Each bushing leaves the works made up on a light plate instead of a transformer tank. The plate holds the parts together in transit, and an inspector must be able to see the whole flange seal without undoing anything.

From the bushing's axis: the porcelain tail, up to 70 mm across, goes through the plate, and the real tank hole is 74 mm. A rubber gasket, 69 mm inside and 106 mm outside, lies on top. Four M10 bolts come up from below on a 123 mm circle, at 90° to each other. They are 55 mm long and need at least 49 mm above the plate.

The nuts are only nipped up here. The unit weighs about 8 kg and is handled by the plate's edges. Indoor use; 20,000 a year.

Seeing the seal from below decides the material: clear acrylic sheet, laser cut in one pass with no tooling.

The thickness is 4 mm, which leaves 51 mm of the bolts above the plate, 2 mm more than they need. Acrylic this thin would not stand full tightening torque, but a light nip is all that is asked.

The centre hole is 74 mm, as on the tank, so the gasket beds on the same width as in service. Four 11 mm holes on the 123 mm circle give the bolts 1 mm of play.

The outline is 200 mm square. That leaves about 51 mm between each bolt hole and the nearest edges to hold the unit by. The corners have a 12 mm radius, as sharp ones chip.

The model, in build123d:

```python
"""Cover plate."""

from build123d import *

PLATE_W, PLATE_T, PLATE_CORNER, TANK_HOLE = 200, 4, 12, 74
STUD_CIRCLE, STUD_HOLE = 123, 11
STUD_ANGLES = (45, 135, 225, 315)
STUD_R = STUD_CIRCLE / 2

with BuildPart() as plate:
    with BuildSketch():
        RectangleRounded(PLATE_W, PLATE_W, PLATE_CORNER)
        Circle(TANK_HOLE / 2, mode=Mode.SUBTRACT)
        with PolarLocations(STUD_R, len(STUD_ANGLES), STUD_ANGLES[0]):
            Circle(STUD_HOLE / 2, mode=Mode.SUBTRACT)
    extrude(amount=PLATE_T)

result = plate.part
```
